This is the joint that lets a snow plow's blade follow the ground: it tilts sideways on one pin and lets the push beam float on another.

Datum is the tilt axis, which runs along the machine. Its 12 mm pin is held in two fixed ears, 83 mm apart inside. The float axis runs crosswise, 20 mm lower, midway between the ears. Its 12 mm pin is held in the beam's two forks, 80 mm apart inside. Above the joint, two fixed plates stand 20 to 25 mm either side of the centre line, with their lower edges 17.2 mm above the datum. The joint must come to rest against them at 5° of tilt each way.

It passes 440 N of push and, with snow at one end of the blade, 233 N m of twist about the vertical. Movement is slow but constant, in slush and salt, and nobody greases it. One a year.

Without grease, both pins need dry bushes: flanged composite ones, 12 mm bore and 14 mm outside, pressed in from all four sides. Their flanges take the end thrust.

The block is S235 bar, 80 × 77 × 50 mm, sawn, drilled, zinc-plated and only then reamed: 8 µm of zinc would take 16 µm off the bores, and their H7 tolerance is only 18 µm. Each length is the neighbour's gap less two 1 mm flanges and 0.5 mm of play a side.

The two 14 mm bores cross 20 mm apart, which leaves 6 mm of steel between them. The height of 50 mm leaves 8 mm above the upper bore and 8 mm below the lower. The top face is then 15 mm above the tilt axis and lands on the fixed plates at 5°, so no separate stop is needed.

The twist is the hard load. The float bushes work about 67 mm apart: 233 / 0.067 + 220 = 3.7 kN on one, or 3,700 / (12 × 12) = 26 MPa, which is modest for such a bush. Each bore has a 1 mm lead-in for pressing.

The model, in FreeCAD:

```python
"""Rocker block. It tilts on the pin along x, and the beam floats on the pin along y. z = 0 is its underside, 35 mm below the tilt axis"""

import FreeCAD as App
import Part
from FreeCAD import Vector

FLOAT_Z = 120
TILT_Z = 140
ROCKER = (80, 77, 50)
ROCKER_Z = 105
BUSH_D = 14
BUSH_T = 1
SIDES = (-1, 1)  # left, right
AFT = Vector(1, 0, 0)
RIGHT = Vector(0, 1, 0)

# height, axis and length of each bore
ROCKER_BORES = [
    (TILT_Z - ROCKER_Z, AFT, ROCKER[0]),
    (FLOAT_Z - ROCKER_Z, RIGHT, ROCKER[1]),
]

block = Part.makeBox(*ROCKER, Vector(-ROCKER[0] / 2, -ROCKER[1] / 2, 0))
for z, axis, length in ROCKER_BORES:
    middle = Vector(0, 0, z)
    start = middle - axis * (length / 2 + 1)
    block = block.cut(Part.makeCylinder(BUSH_D / 2, length + 2, start, axis))  # reamed H7
    for s in SIDES:
        mouth = middle + axis * (s * length / 2)
        block = block.cut(Part.makeCone(BUSH_D / 2 + BUSH_T, BUSH_D / 2, BUSH_T, mouth, axis * -s))

result = block.removeSplitter()
Part.show(result)
```
